- Floor of a catheter cartridge that an operator sets on a carriage and lifts off by hand.
- Datum: x from the cartridge's front face, y from its middle, z from the carriage's top.
- Carriage: 3 mm pins at (28, 23.5) and (68, −23.5). A captive M3 thumb screw at (−12, −25), with 4 of thread under a 2.3 neck, must stay in the bed when loose.
- Four fingers, 4 wide, at y ±5.5 and ±16.5, travel ±11 about x 57.
- Each pushes a slider 6 wide, at x 44 to 74 in mid travel.
- Front plate, x 0 to 4: M2 screws at y ±16.5, z 7.5.
- Side pieces outside y ±19.6: M2 screws from above at x 8.25, 34.75, 61.25 and 87.75, y ±24.
- Rear cap from x 92: 2 mm pins at y ±16.5, z 14.
- Up to 310 N along x. 20 a year.

The bed ties all pieces of the cartridge to the carriage's pins, so it is milled from one piece of 6061: a 4 mm floor, 116 × 58 mm, with its guides standing on it.

Three ribs, 4.8 mm wide and 7 mm high, and the side pieces leave lanes of 6.2 mm for the 6 mm sliders. A sill behind the front plate takes its M2 screws, and two 6 × 6 mm piers rise to z 17 for the cap's pins.

Setting down has to work by feel. The pin holes are 3.1 mm with a 1.2 mm chamfer, and the finger slots, 4.5 mm wide, open downward with 1.5 mm chamfers. Above its chamfer each pin hole still has 2.8 mm of wall, which bears 155 / (2.8 × 3) = 18 MPa.

For the thumb screw only the top 1.5 mm is threaded; below it the hole is 3.4 mm wide. The screw's thread passes through and then hangs under that short thread.

The part in FreeCAD (millimetres):

```python
"""Cartridge bed. Here z = 0 lies 14 above the carriage's top, so each z is the brief's less 14; x and y are the brief's."""

import FreeCAD as App
import Part
from FreeCAD import Vector

DECK_X = (-16, 107)
LANE_PITCH = 11
FINGER_X = 57
LANES = [(k - 1.5) * LANE_PITCH for k in range(4)]  # middles of the four sliders' lanes
FINGER_W = 4
FINGER_SLOT_L, FINGER_PLAY = 36, 0.5
CARTRIDGE_L = 100
CARTRIDGE_HALF = 29
BED_X = (DECK_X[0], CARTRIDGE_L)  # flush with the cap, so that the cartridge lifts out wherever its carriage stands
BED_Z, BED_T, RIB_TOP, RIB_X, SILL_T = -14, 4, -3, 32, 6
FLOOR_Z = BED_Z + BED_T
FRONT_T, REAR_T = 4, 8
SIDE_L = CARTRIDGE_L - FRONT_T - REAR_T
SLIDER_W = 6
SLIDER_PLAY = 0.1
SIDE_Y = LANES[-1] + SLIDER_W / 2 + SLIDER_PLAY
SIDE_SCREW_Y = 24
SIDE_SCREW_PITCH = 26.5
SIDE_SCREW_X = [FRONT_T + SIDE_L / 2 + (k - 1.5) * SIDE_SCREW_PITCH for k in range(4)]
SILL_SCREWS = [(y, -6.5) for y in (-16.5, 16.5)]
BED_PIN_Y, CAP_PIN_SEAT, PIER = 16.5, 4, (6, 6, 3)  # piers for the cap's pins: length, width, top
CAP_PINS = [(s * BED_PIN_Y, 0) for s in (-1, 1)]
THUMB_AT = (-12, -25)
THUMB_ROOM = 2.5
PILOT_PIN_AT = (-20, 23.5)
MOUNT_PINS = [(FRONT_T + SIDE_L / 2 + s * PILOT_PIN_AT[0], s * PILOT_PIN_AT[1]) for s in (1, -1)]
PILOT_MOUTH = 1.2
SLOT_MOUTH = 1.5
CLEAR = {1.6: 1.8, 2: 2.4, 3: 3.4, 4: 4.5}
CAP_PIN_PRESS = 0.02
UP = Vector(0, 0, 1)
DOWN = Vector(0, 0, -1)
FORE = Vector(-1, 0, 0)
AFT = Vector(1, 0, 0)


def bore(d, depth, at, way, lead_in=0):
    """A cutter that sinks into a face at the given point; the face looks the given way."""
    inward = way * -1
    cutter = Part.makeCylinder(d / 2, depth, at, inward)
    if lead_in:
        cutter = cutter.fuse(Part.makeCone(d / 2 + lead_in, d / 2, lead_in, at, inward))
    return cutter


def slab(x0, x1, y0, y1, z0, z1):
    return Part.makeBox(x1 - x0, y1 - y0, z1 - z0, Vector(x0, y0, z0))


def slot(x, y, z, length, width, height):
    """An upright prism with round ends, long in x, its base centred on the given point."""
    r = width / 2
    a = length / 2 - r
    outline = Part.Wire([
        Part.LineSegment(Vector(x - a, y - r, z), Vector(x + a, y - r, z)).toShape(),
        Part.Arc(Vector(x + a, y - r, z), Vector(x + a + r, y, z), Vector(x + a, y + r, z)).toShape(),
        Part.LineSegment(Vector(x + a, y + r, z), Vector(x - a, y + r, z)).toShape(),
        Part.Arc(Vector(x - a, y + r, z), Vector(x - a - r, y, z), Vector(x - a, y - r, z)).toShape(),
    ])
    return Part.Face(outline).extrude(Vector(0, 0, height))


LANE_W = SLIDER_W + 2 * SLIDER_PLAY
RIBS = [(-SIDE_Y + LANE_W + k * LANE_PITCH, -SIDE_Y + (k + 1) * LANE_PITCH) for k in range(3)]
SIDE_SCREWS = [(x, s * SIDE_SCREW_Y) for x in SIDE_SCREW_X for s in (-1, 1)]

bed = slab(BED_X[0], BED_X[1], -CARTRIDGE_HALF, CARTRIDGE_HALF, BED_Z, FLOOR_Z)
for x, radius in zip(BED_X, (4, 1)):
    corners = [e for e in bed.Edges
               if abs(e.Length - BED_T) < 1e-6 and abs(e.CenterOfMass.x - x) < 1e-6]
    bed = bed.makeFillet(radius, corners)

bed = bed.cut([slot(FINGER_X, y, BED_Z, FINGER_SLOT_L, FINGER_W + FINGER_PLAY, BED_T) for y in LANES])
mouths = [e for e in bed.Edges
          if e.BoundBox.ZMax < BED_Z + 0.1
          and e.BoundBox.XMin > FINGER_X - FINGER_SLOT_L / 2 - 1
          and e.BoundBox.XMax < FINGER_X + FINGER_SLOT_L / 2 + 1]
bed = bed.makeChamfer(SLOT_MOUTH, mouths)

blocks = [slab(RIB_X, 2 * FINGER_X - RIB_X - 4, y0, y1, FLOOR_Z, RIB_TOP) for y0, y1 in RIBS]
for s in (-1, 1):
    y = s * BED_PIN_Y
    blocks.append(slab(FRONT_T + SIDE_L - PIER[0], FRONT_T + SIDE_L, y - PIER[1] / 2, y + PIER[1] / 2, FLOOR_Z, PIER[2]))
# the sill carries the front plate and sets the sides
blocks.append(slab(FRONT_T, FRONT_T + SILL_T, 0.1 - SIDE_Y, SIDE_Y - 0.1, FLOOR_Z, RIB_TOP))
bed = bed.multiFuse(blocks).removeSplitter()

bores = [bore(2 - CAP_PIN_PRESS, CAP_PIN_SEAT, Vector(FRONT_T + SIDE_L, y, z), AFT) for y, z in CAP_PINS]
bores += [bore(2, SILL_T, Vector(FRONT_T, y, z), FORE) for y, z in SILL_SCREWS]
bores += [bore(2, BED_T, Vector(x, y, FLOOR_Z), UP) for x, y in SIDE_SCREWS]
bores.append(bore(3, BED_T, Vector(*THUMB_AT, BED_Z), DOWN))
bores.append(bore(CLEAR[3], THUMB_ROOM, Vector(*THUMB_AT, BED_Z), DOWN))
bores += [bore(3.1, BED_T, Vector(x, y, BED_Z), DOWN, PILOT_MOUTH) for x, y in MOUNT_PINS]
bed = bed.cut(bores).removeSplitter()

result = bed
Part.show(result)
```
